It closes the rod end of an air cylinder and carries the rod's guide and seal. Lengths run forward from its inner face; minus is toward the piston.

- Housing: 20.7 mm seat up to 2.8 mm, a 20° cone that opens to 21.5 mm at the shoulder at 3.9 mm, then a 22 mm mouth. A retaining washer lies at 4.6 mm.
- Air enters through a 2 mm hole in the seat, centred at -0.5 mm, at any angle to the cap.
- O-ring 19 × 1 mm.
- Guide bush: 12.08 mm, 7 mm long, with a 14 × 0.6 mm front flange.
- Rod seal: 2.8 mm long, for a 14.4 mm gland, fitted from the front.
- Buffer on the inner face: lip 13.6 mm inside, 0.6 mm thick, to snap on.
- At full stroke the piston's face stands at -2 mm and offers a 14 mm hollow, down to -6.5 mm.
- 10 bar; 1.1 kN peaks. 8,000 a year.

The washer allows only 4.6 mm of length, and the seal's gland takes 3 mm of it. I therefore run a 13.6 mm boss 5.4 mm back into the piston's hollow, which gives the bush a 6.4 mm seat and still leaves 1.1 mm before metal meets.

It is turned from 6061-T6 and anodised. The 12 mm H7 seat is cut in the same clamping as the rim, so the rod runs true to the bore. A 0.7 mm flange rests on the housing's shoulder.

The O-ring groove is 19.2 mm at its root: 0.75 mm of gap for a 1 mm cord, a quarter of squeeze. It starts at 1.2 mm, forward of the air hole, and a 0.5 mm chamfer on the nose keeps that hole open. The gland is open to the front with a 20° lead-in, so the seal is pushed straight in. A 14.2 mm bead on the boss holds the buffer.

The model, in FreeCAD:

```python
"""Front cap."""

import math
import FreeCAD as App
import Part
from FreeCAD import Vector

CAP_L = 4.6
SEAT_D = 20.7  # H8, for the cap and its O-ring; the piston seal is 20.6 on its piston
MOUTH_D = 22  # H8, for the cap's flange and the circlip; the O-ring is 21.2 on its cap
FLANGE_T = 0.7
CONE_ANGLE = 20
CONE_SLOPE = math.tan(math.radians(CONE_ANGLE))
CHAMFER = 0.3  # lead-in of fitted pieces
BREAK = 0.2  # hidden edges
BUFFER_LIP_T = 0.6  # inner lip, which snaps behind a bead
BOSS_D = 13.6  # enters the piston's hollow
BEAD_D, BEAD_L = 14.2, 0.5
HUB_L = BUFFER_LIP_T + BEAD_L
BUSH_D, BUSH_L = 12, 7  # H7 seat
BUSH_FLANGE_T = 0.6
CAP_PLAY = 0.05  # in the seat and in the mouth
CAP_D, FLANGE_D = SEAT_D - CAP_PLAY, MOUTH_D - CAP_PLAY
CAP_NOSE = 0.5  # chamfer that leads it in and uncovers the front passage
ORING_GROOVE_D, ORING_GROOVE_Z, ORING_GROOVE_W = 19.2, 1.2, 1.5  # a quarter of squeeze
GLAND_D, GLAND_W, GLAND_CONE_L = 14.4, 3, 0.8  # open to the front, so that the rod seal is pushed straight in
GLAND_Z = CAP_L - GLAND_W - BUSH_FLANGE_T
BOSS_L = BUSH_L - BUSH_FLANGE_T - GLAND_Z


def buffer_seat():
    """Outline of the bead and the neck that hold a buffer's lip, up to the face that the buffer lies on."""
    boss, bead = BOSS_D / 2, BEAD_D / 2
    return [(boss, -HUB_L), (bead, bead - boss - HUB_L), (bead, -BUFFER_LIP_T), (boss, -BUFFER_LIP_T), (boss, 0)]


rim, flange, boss, seat, gland = CAP_D / 2, FLANGE_D / 2, BOSS_D / 2, BUSH_D / 2, GLAND_D / 2
groove = ORING_GROOVE_D / 2
outline = [(seat, -BOSS_L), (boss - BREAK, -BOSS_L), (boss, BREAK - BOSS_L), *buffer_seat(), (rim - CAP_NOSE, 0),
           (rim, CAP_NOSE), (rim, ORING_GROOVE_Z), (groove, ORING_GROOVE_Z),
           (groove, ORING_GROOVE_Z + ORING_GROOVE_W), (rim, ORING_GROOVE_Z + ORING_GROOVE_W),
           (rim, CAP_L - FLANGE_T), (flange, CAP_L - FLANGE_T), (flange, CAP_L),
           (gland + GLAND_CONE_L * CONE_SLOPE, CAP_L), (gland, CAP_L - GLAND_CONE_L), (gland, GLAND_Z),
           (seat + CHAMFER, GLAND_Z), (seat, GLAND_Z - CHAMFER)]
profile = Part.makePolygon([Vector(x, 0, z) for x, z in outline + outline[:1]])
cap = Part.Face(profile).revolve(Vector(0, 0, 0), Vector(0, 0, 1), 360)

result = cap
Part.show(result)
```
